A hub-motor wheel trails behind a cart in a sprung fork. Design the fork's side, the same left and right, ten a year. Datum is the pivot, a bush for a 16 mm hole, 5 mm long.

- Motor axle: M12 with 10 mm flats, 232 mm behind and 10 mm above. It must slide out rearward. Its washer has a hook that needs a 6 mm hole 18 mm ahead of the axle.
- Spring bridge: a plate 40 mm long and 8 mm thick between the sides, centred 63 mm behind, top face 34 mm below.
- Fixed 20 mm cart axle: 46 mm ahead, 10 mm above.

The wheel must sink at least 30 mm but be stopped before 45 mm. At full rise the wheel pushes up with 600 N and the spring down with 2,200 N, shared by both sides. Motor torque is 15 N·m. Stay within 50 mm below the datum.

I cut each side from 5 mm S355 by laser: every feature lies in one plane, and the bush is 5 mm long. The bush seat is reamed after welding, in line with its partner.

The beam grows from a 14 mm radius at the pivot to 20 mm at the motor. There an open slot, 10.3 mm wide, takes the axle's flats and holds the motor torque, with almost 15 mm of metal above and below. The 6 mm hook hole lies 9 mm ahead of the slot's end.

A belly drops to 44 mm below the pivot and extends at least 2 mm past the bridge behind, below and ahead for the weld. Behind it, 300 N × 147 mm = 44 N·m bends a section about 32 mm high, which is 50 MPa.

A toe reaches 46 mm ahead of the pivot, under the fixed axle. It touches after about 9.4° and ends the droop at 38 mm, so no separate stop is needed.

The model, in CadQuery:

```python
"""Fork plate. The pivot is its origin; the slot at the far end takes the motor axle's flats, and the toe ends the droop under the rear axle."""

import math
import cadquery as cq

WHEEL_R = 100
AXLE_Z = WHEEL_R
CROSS_YS = (22, 175, 330, 735, 1007)
PLATE_T = 5
WELD_PLAY = 0.3
BUSH_SEAT = 16
FORK_H = 40
DRIVE_Y = -147
FORK_Y, FORK_Z, FORK_EYE_R, FORK_TOE, FORK_TOE_R = 85, 90, 14, (40, -12), 6
BRIDGE_Z = 48
BRIDGE_L = 40
MOTOR_HOOK_AT, MOTOR_HOOK_HOLE = 18, 6  # the axle washers hook into the fork plates
MOTOR_AXLE_D = 12
MOTOR_FLATS = 10


def sin(angle):
    return math.sin(math.radians(angle))


def cos(angle):
    return math.cos(math.radians(angle))


def band(a, ra, b, rb):
    """The four corners where the two tangents touch the circles about a and b."""
    way = math.degrees(math.atan2(b[1] - a[1], b[0] - a[0]))
    lean = math.degrees(math.acos((ra - rb) / math.dist(a, b)))
    return [(c[0] + r * cos(way + s * lean), c[1] + r * sin(way + s * lean)) for c, r, s in ((a, ra, -1), (b, rb, -1), (b, rb, 1), (a, ra, 1))]


def link(a, ra, b, rb):
    """A plate: two eyes and the web between them."""
    p0, p1, p2, p3 = band(a, ra, b, rb)
    span = math.dist(a, b)
    ux, uy = (b[0] - a[0]) / span, (b[1] - a[1]) / span
    return (
        cq.Workplane("XY")
        .moveTo(*p0)
        .lineTo(*p1)
        .threePointArc((b[0] + rb * ux, b[1] + rb * uy), p2)
        .lineTo(*p3)
        .threePointArc((a[0] - ra * ux, a[1] - ra * uy), p0)
        .close()
        .extrude(PLATE_T)
    )


DROPOUT = (DRIVE_Y - FORK_Y, AXLE_Z - FORK_Z)  # the motor's axle, from the fork's pivot

y, low = CROSS_YS[0] - FORK_Y, BRIDGE_Z - FORK_Z - 2
belly = (y + BRIDGE_L / 2 + 2, low + FORK_TOE_R)

slot = (
    cq.Workplane("XY")
    .box(2 * FORK_H, MOTOR_FLATS + WELD_PLAY, PLATE_T, centered=(True, True, False))
    .edges("|Z")
    .fillet(2)
    .translate((DROPOUT[0] + MOTOR_AXLE_D / 2 + 0.1 - FORK_H, DROPOUT[1], 0))
)

plate = (
    cq.Workplane("XY")
    .polyline([(y - BRIDGE_L / 2 - 2, 0), (y - BRIDGE_L / 2 - 2, low), (belly[0], low), belly, FORK_TOE, (0, 0)])
    .close()
    .extrude(PLATE_T)
    .union(link((0, 0), FORK_EYE_R, DROPOUT, FORK_H / 2))
    .union(link((0, 0), FORK_EYE_R, FORK_TOE, FORK_TOE_R))
    .union(link(belly, FORK_TOE_R, FORK_TOE, FORK_TOE_R))
    .cut(cq.Workplane("XY").circle(BUSH_SEAT / 2).extrude(PLATE_T))
    .cut(slot)
    .cut(cq.Workplane("XY").moveTo(DROPOUT[0] + MOTOR_HOOK_AT, DROPOUT[1]).circle(MOTOR_HOOK_HOLE / 2).extrude(PLATE_T))
)

result = plate
```
